We need the body of a robot arm's large joint, 4,000 a year. Datum: where the joint axis (Z, toward the cap) crosses the side port's axis (X).

- Gear: Ø80, its face at Z −19.8. Nine M3 screws on Ø74, the first at X, reach 6 mm past that face.
- Seals: 72 × 81 × 4 from Z −52.3; 25 × 32 × 4 from Z −19.8, round a Ø25 shaft collar. The output seam runs from Z −52.8 to the next link at Z −54.
- Stator: Ø60 × 22 from Z −9.3, bonded, with windings 3 mm beyond each end.
- End shield: Ø79.4, at Z 17.7, on three M3 at radius 36.7, at 60, 180 and 300°. A Ø60 pilot, 1.5 mm long, centres it in the top of the stator's seat.
- Cap: Ø87 rim, 42.5 high at the axis, rising 12° toward the port.
- Port: mouth at X 65.8. A Ø79 spigot stops 10 mm in, with a Ø76 sealing nose 4 mm beyond, ten radial M3 6 mm from the mouth, a Ø3 dowel on the cap's side, 18° from the nearest screws, and a 10 mm cover band.

Wires pass from port to cap. Peak torque is 56 Nm from the motor, and up to 116 Nm when the brake stops the arm; IP64.

Three rooms meet in one body, and 4,000 a year pays for a die, so it is cast in A380 with cores from the output end, cap end and port. Draft is 1.4°, and flat faces that locate something carry 0.5 mm of stock for machining. Bores carry 0.3 to 1.1 mm, and 2.2 to 2.5 mm where the port takes the spigot. That last cut is too deep: it goes through the casting's dense skin and can open pores. The port's core must step out to Ø78 at the mouth, from the ledge outward, which leaves 0.5 to 0.7 mm.

A 6.5 mm bulkhead separates gear from motor and gives the gear screws 6 mm of thread. It also holds the shaft seal, and guides the collar with 0.2 mm of play while the rotor goes in.

The stator sits in a sleeve cast inside the barrel. Three posts and four ribs tie the two together. The sector toward the port has no rib, because the wires rise there. They enter by a Ø16 window, which the port's core forms.

The port has a machined ledge that stops the spigot, then a narrower bore for its O-ring. Countersinks and a rebate let the band lie over the screws. The barrel's wall is 3.5 mm round the gear and about 2.5 mm at the cap's rim.

CAD program (CadQuery, mm):

```python
"""Housing 2."""

import math
import cadquery as cq

PITCH = {2: 0.4, 2.5: 0.45, 3: 0.5, 4: 0.7, 5: 0.8, 6: 1, 8: 1.25, 10: 1.5}
CLEARANCE = {2: 2.4, 2.5: 2.9, 3: 3.4, 4: 4.5, 6: 6.6}
SUNK_HEAD = 2.24
SEAM_GAP = 1.2
PORT_STEP, PORT_BLEND = 0.5, 5  # the side port is this much slimmer than the barrel, and blends into it
REBATE = 1.2
SOCKET_LEDGE = 2.2
LEAD_IN = 0.4
CLOCK_SLOT = (3.04, 4.4)
NOSE_STEP = 1.5
NOSE_L = 4
NOSE_SPARE = 0.3
NOSE_LEAD = (0.5, 30)
RIM_SLOPE, RIM_WALL = 12, 2.5
DRAFT, STOCK = 1.4, 0.5  # of the die castings
RIB_T, POST_W = 2.5, 6.5
SEAL_W = 4
SEAL_STEP = 0.5
BRIM_T = 2
RACE_STEP = 0.5
WINDING = 3
AIR_GAP = 0.4
GUIDE_PLAY = AIR_GAP / 2  # round the shaft's collar in the bulkhead, which keeps the magnets off the stator as the rotor goes in
WINDOW_R = 8
POST_ANGLES = (60, 180, 300)  # standoffs and cap screws, from the side port

# Z runs along the joint's axis toward the cap, X along the side port.
r, seam, port, rim, top, band, post_r = 43.5, 54, 65.8, 42.5, 60, 10, 36.7
socket_wall, coupling_m, coupling_n, screw_at = 4, 3, 10, 6
m, gear_n, gear_r, gear_circle = 3, 9, 40, 37
spline_w, race_w, bearing_w = 6.5, 17, 7
bulkhead, gland_r, stator_r, stack, journal_r = 6.5, 16, 30, 22, 10

z_face = -seam + SEAM_GAP  # the housing's end
socket_l = screw_at + 4
socket_deep = socket_l + NOSE_L + NOSE_SPARE
z_seal = z_face + 0.5
z_spline = z_face + bearing_w
z_race = z_spline + spline_w
z_brim = z_race + RACE_STEP + race_w
z_shoulder = z_brim + BRIM_T
z_floor = z_shoulder + bulkhead
z_stator = z_floor + WINDING + 1
z_shield = z_stator + stack + WINDING + 2
z_window = z_floor + WINDOW_R + 6
socket_r = r - socket_wall
nose_r = socket_r - NOSE_STEP
sleeve_r = stator_r + 3
disc_r = r - 3.8  # end shield, board and heat-sink plate
seat_r = journal_r + 1  # the shaft under wave generator and rotor
collar_r = seat_r + 1.5  # the shaft under its seal


def tan(angle):
    return math.tan(math.radians(angle))


def turned(*corners):
    """A solid revolved about Z. A corner is (r, z), (r, z, chamfer) or (r, z, 0, fillet)."""
    points = [c[:2] for c in corners]
    section = cq.Sketch().polygon([*points, points[0]])
    for x, z, *edge in corners:
        if edge:
            corner = section.reset().vertices(cq.selectors.NearestToPointSelector((x, z, 0)))
            section = corner.chamfer(edge[0]) if len(edge) == 1 else corner.fillet(edge[1])
    return cq.Workplane("XZ").placeSketch(section.reset()).revolve(360, (0, 0, 0), (0, 1, 0))


def motor_room():
    """The cored room under the cap, round the stator sleeve with its three posts and its ribs."""
    wall = lambda z: r - RIM_WALL + (z - rim) * tan(DRAFT)
    seat, web, foot = z_shield + STOCK, z_shield - 1, z_floor - 1
    lean = (seat - z_floor) * tan(DRAFT)
    step = 360 / gear_n
    ribs = [post + k * step for post in POST_ANGLES[:2] for k in range(1, gear_n // 3)]
    room = turned(
        (0, z_floor), (stator_r - 1.7, z_floor, 0, 0.8), (stator_r - 1.5, z_stator + STOCK),
        (stator_r - 0.3 - lean, z_stator + STOCK), (stator_r - 0.3, seat), (sleeve_r - lean, seat),
        (sleeve_r, z_floor, 0, 0.8), (wall(z_floor), z_floor, 0, 0.8), (wall(top), top), (0, top),
    )
    for angles, wide, high in ((POST_ANGLES, POST_W, web), (ribs, RIB_T, web - 3)):
        half = wide / 2
        half_foot = half + (high - foot) * tan(DRAFT)
        rib = (
            cq.Workplane("YZ", origin=(stator_r + 1, 0, 0))
            .polyline([(-half_foot, foot), (half_foot, foot), (half, high), (-half, high)])
            .close()
            .extrude(r - stator_r - 1)
        )
        for angle in angles:
            room = room.cut(rib.rotate((0, 0, 0), (0, 0, 1), angle))
    # the pads that the end shield lies on
    pad = cq.Workplane(obj=cq.Solid.makeCone(
        POST_W / 2 - 0.1, POST_W / 2 - 0.3, seat - web, cq.Vector(post_r - 0.6, 0, web), cq.Vector(0, 0, 1)))
    for angle in POST_ANGLES:
        room = room.cut(pad.rotate((0, 0, 0), (0, 0, 1), angle))
    return room


# barrel and side port
barrel = (
    cq.Workplane("XY", origin=(0, 0, z_face - STOCK))
    .cylinder(top - z_face + STOCK, r, centered=(True, True, False))
    .rotate((0, 0, 0), (0, 0, 1), 180)
)
side_port = (
    cq.Workplane(cq.Plane((0, 0, 0), (0, 0, -1), (1, 0, 0)))
    .circle(r - PORT_STEP)
    .extrude(port + STOCK)
)
housing = barrel.union(side_port).edges("%BSPLINE").fillet(PORT_BLEND)
above_rim = (
    cq.Workplane(cq.Plane((0, 0, rim), (1, 0, tan(RIM_SLOPE)), (-tan(RIM_SLOPE), 0, 1)))
    .rect(5 * r, 5 * r)
    .extrude(top)
)
housing = housing.cut(above_rim).cut(motor_room())

# The cored room in the side port, with the wire window through the barrel's wall.
bore, deep = socket_r - SOCKET_LEDGE, port - 0.5 * r
port_room = cq.Workplane(obj=cq.Solid.makeCone(
    bore - deep * tan(DRAFT), bore, deep, cq.Vector(port + STOCK - deep, 0, 0), cq.Vector(1, 0, 0))).cut(barrel)
window = cq.Workplane(obj=cq.Solid.makeCone(
    WINDOW_R - 0.4, WINDOW_R, 6.5, cq.Vector(r + 1 - 6.5, 0, z_window), cq.Vector(1, 0, 0)))
housing = housing.cut(port_room).cut(window)

# seats of the gear and its two seals, and the shaft's guide
lip_seat, gland, guide = gear_r + SEAL_STEP, z_shoulder + SEAL_W, collar_r + GUIDE_PLAY
housing = housing.cut(turned(
    (0, z_face - 1), (r + 1, z_face - 1), (r + 1, z_face), (lip_seat, z_face, LEAD_IN), (lip_seat, z_seal + SEAL_W),
    (gear_r, z_seal + SEAL_W), (gear_r, z_shoulder), (gland_r, z_shoulder, LEAD_IN), (gland_r, gland),
    (guide, gland), (guide, z_floor), (0, z_floor),
))

# stator seat
housing = housing.cut(turned(
    (0, z_stator), (stator_r, z_stator), (stator_r, z_shield, LEAD_IN), (disc_r + 0.3, z_shield),
    (disc_r + 0.3, z_shield + 1), (0, z_shield + 1),
))

# gear screws
housing = housing.cut(
    cq.Workplane("XY", origin=(0, 0, z_shoulder))
    .polarArray(gear_circle, POST_ANGLES[0] + 180 / gear_n, 360, gear_n)
    .circle(m / 2)
    .extrude(bulkhead + 1)
)

# Blind threads, with the tapping drill's hole beyond them.
thread_l = 2 * m + 1
for d, hole_l in ((m, thread_l), (m - PITCH[m], thread_l + 3 * PITCH[m])):
    housing = housing.cut(
        cq.Workplane("XY", origin=(0, 0, z_shield))
        .polarArray(post_r, POST_ANGLES[0], 360, len(POST_ANGLES))
        .circle(d / 2)
        .extrude(-hole_l)
    )

# Faces and bores the cast socket, and cuts the rebate for its flat ring.
port_mouth = cq.Plane((port, 0, 0), (0, 0, 1), (1, 0, 0))
wider, slope = NOSE_LEAD
socket = turned(
    (0, -socket_deep), (nose_r, -socket_deep), (nose_r, -socket_l - wider / tan(slope)), (nose_r + wider, -socket_l),
    (socket_r, -socket_l), (socket_r, 0, LEAD_IN), (r - REBATE, 0),
    (r - REBATE, -band), (r + 1, -band), (r + 1, 2), (0, 2),
)
housing = housing.cut(cq.Workplane(obj=socket.val().moved(port_mouth.location)))

# the coupling's radial screws
head_r = round(SUNK_HEAD * coupling_m + 0.1, 1) / 2 + 0.05
screw_r = CLEARANCE[coupling_m] / 2
head_z = r - REBATE + 0.05
screw = turned(
    (0, head_z), (head_r, head_z), (screw_r, head_z - head_r + screw_r),
    (screw_r, head_z - socket_wall), (0, head_z - socket_wall),
).translate((port - screw_at, 0, 0))
for k in range(coupling_n):
    housing = housing.cut(screw.rotate((0, 0, 0), (1, 0, 0), (k + 0.5) * 360 / coupling_n))

slot_w, slot_l = CLOCK_SLOT
housing = housing.cut(
    cq.Workplane("XY", origin=(port - slot_l / 2, 0, r - socket_wall / 2))
    .box(slot_l, slot_w, socket_wall + 1)
)

result = housing
```
